This piece closes the tail of a racing quadcopter's flat body, between two metal plates 11.4 mm apart. The battery leads and the aerial leave through it.

Coordinates start at the craft's centre on the lower plate's upper face: x to the nose, y left, z up, in mm.

- Plate edge: (-67.2, ±24.3), (-87.6, ±22.8), (-91.4, 0). Stay inside it.
- The side walls end at x = -67.0.
- Two M3 bolts at (-80.7, ±15.4) clamp the plates, with up to 830 N each.
- Two 3.4 mm battery leads at y = -5.1 and 2.1, z = 6.3. They are already soldered at both ends when this piece is lowered on. A tie round them, just inside, pulls against the wall.
- A 1.1 mm aerial wire at y = -8.4, z = 9.0, free to be threaded.
- A regulator fills x -76 to -63, y 9.5 to 19.5.
- Dry outdoor use with crashes; 200 a year.

The leads cannot be threaded, so their openings are slots that run out through the lower edge. Each is 3.8 mm wide for a 3.4 mm lead and ends 8.2 mm up, which leaves 3.2 mm of wall above. The tie is too wide to follow a lead through. The aerial can be threaded, so it gets a plain 2 mm hole.

The wall is 3 mm thick and follows the plate edge 0.7 mm inside it. It starts at x = -67.4, leaving a 0.4 mm seam to the side walls.

A corner boss surrounds each bolt, with a 3.4 mm hole. It reaches 3.6 mm inboard of the bolt's centre and so clears the regulator by 1.1 mm. If only that 3.6 mm ring carried the bolt, 830 N on 32 mm² would be 26 MPa, roughly half of PETG's yield. PETG creeps, so the bolts need checking after the first flights.

At 200 a year it is printed, upside down, so the slots open upward and need no support.

CAD program (FreeCAD, mm):

```python
"""Rear spacer."""

import math
import FreeCAD as App
import Part
from FreeCAD import Vector

MOTOR_Y = 99
ROTORS = {"front left": (1, 1), "front right": (1, -1), "rear right": (-1, -1), "rear left": (-1, 1)}
CORNERS = list(ROTORS.values())
PLATE_T = 1.5
PLATE_QUARTER = [(91.4, 0), (87.6, 22.8), (67.2, 24.3), (42.2, 33), (28.2, 24.5)]
PLATE_CORNER_R = 2
END_BOLT = (80.7, 15.4)
SPACER_H = 11.4
SPACER_INSET = 0.7
SEAM_X, SEAM_GAP = PLATE_QUARTER[2][0], 0.4
PRINT_HOLE = 3.4
BOSS_R = 3.6
END_WALL = 3
LEAD_SLOT, LEAD_PITCH, LEAD_Y = 3.8, 7.2, -1.5
ANTENNA_HOLE, ANTENNA_Y, ANTENNA_Z = 2, -8.4, 13.5
BOTTOM_Z = 3
FLOOR_Z = BOTTOM_Z + PLATE_T
BOARD_LIFT = 3  # nylon spacers: wire ends, clipped to 1.5, stay clear of the conducting plate
POWER_BOARD = (53, 18, 1.6)
BOARD_Z = FLOOR_Z + BOARD_LIFT
POWER_TOP_Z = BOARD_Z + POWER_BOARD[2]
BATTERY_WIRE = 3.4
LEAD_Z = POWER_TOP_Z + BATTERY_WIRE / 2


def fourfold(x, y):
    return [(sx * x, sy * y) for sx, sy in CORNERS]


def round_upright_edges(solid, radius):
    return solid.makeFillet(radius, [e for e in solid.Edges if e.BoundBox.ZLength > SPACER_H / 2])


def body(inset):
    front = [(x, -y) for x, y in PLATE_QUARTER[:0:-1]] + PLATE_QUARTER
    points = [Vector(x, y, 0) for x, y in front + [(-x, -y) for x, y in front]]
    outline = Part.Face(Part.makePolygon(points + points[:1]))
    outline = outline.makeOffset2D(-inset, join=2)  # sharp corners
    return round_upright_edges(outline.extrude(Vector(0, 0, SPACER_H)), PLATE_CORNER_R)


end = -1

outer, inner = body(SPACER_INSET), body(SPACER_INSET + END_WALL)
nose = PLATE_QUARTER[0][0]

# the cavity leaves the end wall and the bolt bosses
boss_size = 4 * BOSS_R
bosses = []
for x, y in fourfold(*END_BOLT):
    cx, cy = x + math.copysign(BOSS_R, x), y + math.copysign(BOSS_R, y)
    boss = Part.makeBox(boss_size, boss_size, SPACER_H, Vector(cx - boss_size / 2, cy - boss_size / 2, 0))
    bosses.append(round_upright_edges(boss, BOSS_R))
spacer = outer.cut(inner.cut(bosses))

seam_center = end * (SEAM_X + SEAM_GAP / 2 + nose / 2)
spacer = spacer.common(Part.makeBox(nose, MOTOR_Y, SPACER_H, Vector(seam_center - nose / 2, -MOTOR_Y / 2, 0)))

for x, y in fourfold(*END_BOLT):
    if x * end > 0:
        spacer = spacer.cut(Part.makeCylinder(PRINT_HOLE / 2, SPACER_H + 2, Vector(x, y, -1)))

# slots that drop over the soldered battery leads, and the antenna's hole
depth = nose - END_BOLT[0]
slot_r, slot_z = LEAD_SLOT / 2, LEAD_Z - FLOOR_Z
for y in (LEAD_Y - LEAD_PITCH / 2, LEAD_Y + LEAD_PITCH / 2):
    left, right = Vector(-nose, y - slot_r, slot_z), Vector(-nose, y + slot_r, slot_z)
    sides = Part.makePolygon([left, Vector(-nose, y - slot_r, -slot_z), Vector(-nose, y + slot_r, -slot_z), right])
    top = Part.Arc(right, Vector(-nose, y, slot_z + slot_r), left).toShape()
    slot = Part.Face(Part.Wire(sides.Edges + [top]))
    spacer = spacer.cut(slot.extrude(Vector(depth, 0, 0)))
spacer = spacer.cut(
    Part.makeCylinder(ANTENNA_HOLE / 2, depth, Vector(-nose, ANTENNA_Y, ANTENNA_Z - FLOOR_Z), Vector(1, 0, 0))
)

result = spacer.removeSplitter()
Part.show(result)
```
